In a wall-heated vacuum oven, this shelf carries two 380 × 250 mm trays side by side and spreads the walls' heat into them, at up to 150 °C and down to 0.013 mbar. Taking the centre of its four clips as datum, the clips support it at 275 mm to front and back and reach from 225 mm in to 213 mm on each side; the rails stand at 225 mm each side, the back wall and shut door at 304.5 mm, and it must stay on the clips wherever it is pushed. It bears 223 N evenly spread, or 98 N on the middle of its front edge, sagging no more than 5 mm, within 16 mm of height when loaded and 2.2 kg. It meets solvent spills, which must find no crevice, and bare hands; 1,000 are needed a year.

Sag within 2.2 kg is the hard part. A flat 3 mm aluminium plate weighs 2.1 kg but sags 8 to 9 mm, so I fold down all four edges of a 2.5 mm sheet, making each a beam. This weighs 1.9 kg.

5052-H32 conducts heat well, folds at an inside radius of one thickness and can be welded. At 1,000 a year, a laser-cut blank and four brake bends need no die.

The 444 mm width leaves 6 mm between the rails. Pushed to one side, the far flange needs 8.5 mm of the 12 mm clip. The 600 mm depth leaves 9 mm for play and growth. Edges 12.7 mm high leave room for sag.

The front and back flanges run the full width, and the side flanges butt against them. A 1 mm slot with a 0.5 mm root radius relieves each corner where two bends meet. Welding closes seams and slots against spills, and the corners are dressed to 1 mm radius for the hands. The deck has no holes, so heat spreads freely.

CAD program (CadQuery, mm):

```python
"""Shelf."""

import cadquery as cq

RAIL_SPAN = 450  # clear between the oven's side rails, from which its clips reach 12 or more
SIDE_PLAY = 6  # pushed against one rail, the far flange still lies wholly on its clips
WIDTH = RAIL_SPAN - SIDE_PLAY
DEPTH = 600
HEIGHT = 12.7  # the same all round
SHEET = 2.5  # the underside is open
BEND_R = SHEET  # the tightest inside radius that this temper takes
RELIEF_R = 0.5  # root of the notch where two bends meet; the weld fills it, but it is drawn as folded
CORNER_R = 1  # the welded corners, as dressed
OUTER_R = BEND_R + SHEET
DECK_D = DEPTH - 2 * OUTER_R
LEG = HEIGHT - OUTER_R

# Outer form, which gives the front and back flanges their mitres
outside = (
    cq.Workplane()
    .box(WIDTH, DEPTH, HEIGHT, centered=(True, True, False))
    .edges(">Z")
    .fillet(OUTER_R)
)

# Deck, unpierced so that it spreads heat; its sides fold down and sit on the oven's four shelf clips
inside = (
    cq.Workplane()
    .box(WIDTH - 2 * SHEET, DECK_D, HEIGHT - SHEET, centered=(True, True, False))
    .edges("|Y and >Z")
    .fillet(BEND_R)
)
shelf = (
    cq.Workplane()
    .box(WIDTH, DECK_D, HEIGHT, centered=(True, True, False))
    .edges("|Y and >Z")
    .fillet(OUTER_R)
    .cut(inside)
)

# Front and back flanges run the full width and cover the ends of the sides
along = outside.faces().filter(lambda f: abs(f.Center().y) > DECK_D / 2)
for face in along.vals():
    shelf = shelf.union(cq.Workplane(obj=face.thicken(-SHEET)))

# The side legs butt against them; these four seams are TIG-welded and dressed flush
legs = (
    cq.Workplane()
    .rarray(WIDTH - SHEET, 1, 2, 1)
    .rect(SHEET, DEPTH - 2 * SHEET)
    .extrude(LEG)
)
shelf = shelf.union(legs)

# Bend reliefs
reliefs = (
    cq.Workplane("XY", origin=(0, 0, LEG))
    .rarray(WIDTH, DECK_D, 2, 2)
    .slot2D(2 * OUTER_R + 2 * RELIEF_R, 2 * RELIEF_R)
    .extrude(OUTER_R)
)
shelf = shelf.cut(reliefs)

# Dressed corners
dressed = (
    cq.Workplane()
    .box(WIDTH, DEPTH, HEIGHT, centered=(True, True, False))
    .edges("|Z")
    .fillet(CORNER_R)
)
result = shelf.intersect(dressed)
```
